- 200 a year are needed of this wall panel, which closes one side of a drone's hub and holds a whip antenna.
- Datum: middle of the panel; X along the hub's rim, Y up.
- It stands between two 3 mm plates whose inner faces are at Y = ±30.
- Each plate has two slots for it, 18 × 1.8 mm with round ends, centred at X = ±42.
- Hinge blocks at both sides leave 139 mm between them.
- The antenna's 6.35 mm threaded stud passes through at (−50, −20), with a nut inside. The antenna weighs up to 16 g.
- The lower plate is in place first, and the panels are glued upright in it; the upper one is then lowered over all panels at once.
- Outdoors, in drizzle. The panel must not screen the antenna.

The panel carries almost nothing, but it has to let radio waves through. Phenolic laminate 1.5 mm thick does that, fits the 1.8 mm slots, and is routed flat in one setting.

The body is 137 mm wide, which leaves 1 mm to the hinge blocks at each end. It is 59.8 mm high and stands on the lower plate, so 0.2 mm stays free above it and the upper plate seats on its own supports, not on the panels.

Two tabs at each edge are 16 mm wide, just under the 16.2 mm straight part of the slots. They reach 2.5 mm into the 3 mm plates, so nothing stands out beyond them. Chamfers of 1.5 mm on their corners help the upper plate find all the tabs when it is lowered, but only along the rim. Loose in its 1.8 mm slots, a panel could lean more than 7 mm at its top, so the glue in the lower plate must set with the panel upright. The antenna's hole is 6.5 mm.

Each of the eight inside corners beside the tabs has a round-ended relief in the panel's edge, 3 mm wide and 1.5 mm deep, since a router can't cut a sharp corner. Without the reliefs, a 3 mm cutter would leave a radius of 1.5 mm there, which would ride on the ends of the slots and hold the panel about 0.3 mm off the lower plate, more than the 0.2 mm that is free above it. The same cutter makes the reliefs on its way round the outline.

The part in FreeCAD (millimetres):

```python
"""Antenna panel."""

import FreeCAD as App
import Part
from FreeCAD import Vector

HUB_GAP = 60
PANEL_W = 137
PANEL_T = 1.5
PANEL_TAB_Y, PANEL_TAB, PANEL_TAB_CHAMFER = 42, (16, 2.5), 1.5
PANEL_PLAY = 0.2  # under the top plate
PANEL_RELIEF = 3  # the cutter's width; keeps its radius out of the corners beside the tabs
ANTENNA_AT = (-50, -20)
SMA_HOLE = 6.5
holes = [ANTENNA_AT]


def long_side(y, out):
    """The edges of a long side at y, from left to right; its tabs point to out (-1 or 1)."""
    tip = out * (HUB_GAP / 2 + PANEL_TAB[1])
    shoulder = tip - out * PANEL_TAB_CHAMFER
    half = PANEL_TAB[0] / 2
    edges = []
    start = Vector(-PANEL_W / 2, y, 0)
    for x in (-PANEL_TAB_Y, PANEL_TAB_Y):
        # to both sides of each tab
        left, right = x - half, x + half
        relief_y = y - out * PANEL_RELIEF / 2
        relief_start = Vector(left - PANEL_RELIEF, y, 0)
        relief_end = Vector(right + PANEL_RELIEF, y, 0)
        tab = [
            Vector(left, y, 0),
            Vector(left, shoulder, 0),
            Vector(left + PANEL_TAB_CHAMFER, tip, 0),
            Vector(right - PANEL_TAB_CHAMFER, tip, 0),
            Vector(right, shoulder, 0),
            Vector(right, y, 0),
        ]
        edges.append(Part.LineSegment(start, relief_start).toShape())
        edges.append(Part.Arc(relief_start, Vector(left - PANEL_RELIEF / 2, relief_y, 0), tab[0]).toShape())
        edges += Part.makePolygon(tab).Edges
        edges.append(Part.Arc(tab[-1], Vector(right + PANEL_RELIEF / 2, relief_y, 0), relief_end).toShape())
        start = relief_end
    edges.append(Part.LineSegment(start, Vector(PANEL_W / 2, y, 0)).toShape())
    return edges


bottom, top = -HUB_GAP / 2, HUB_GAP / 2 - PANEL_PLAY
outline = long_side(bottom, -1) + long_side(top, 1)
for x in (-PANEL_W / 2, PANEL_W / 2):
    outline.append(Part.LineSegment(Vector(x, bottom, 0), Vector(x, top, 0)).toShape())

face = Part.Face(Part.Wire(Part.sortEdges(outline)[0]))
panel = face.extrude(Vector(0, 0, PANEL_T))
for x, y in holes:
    panel = panel.cut(Part.makeCylinder(SMA_HOLE / 2, PANEL_T + 2, Vector(x, y, -1)))

result = panel
Part.show(result)
```
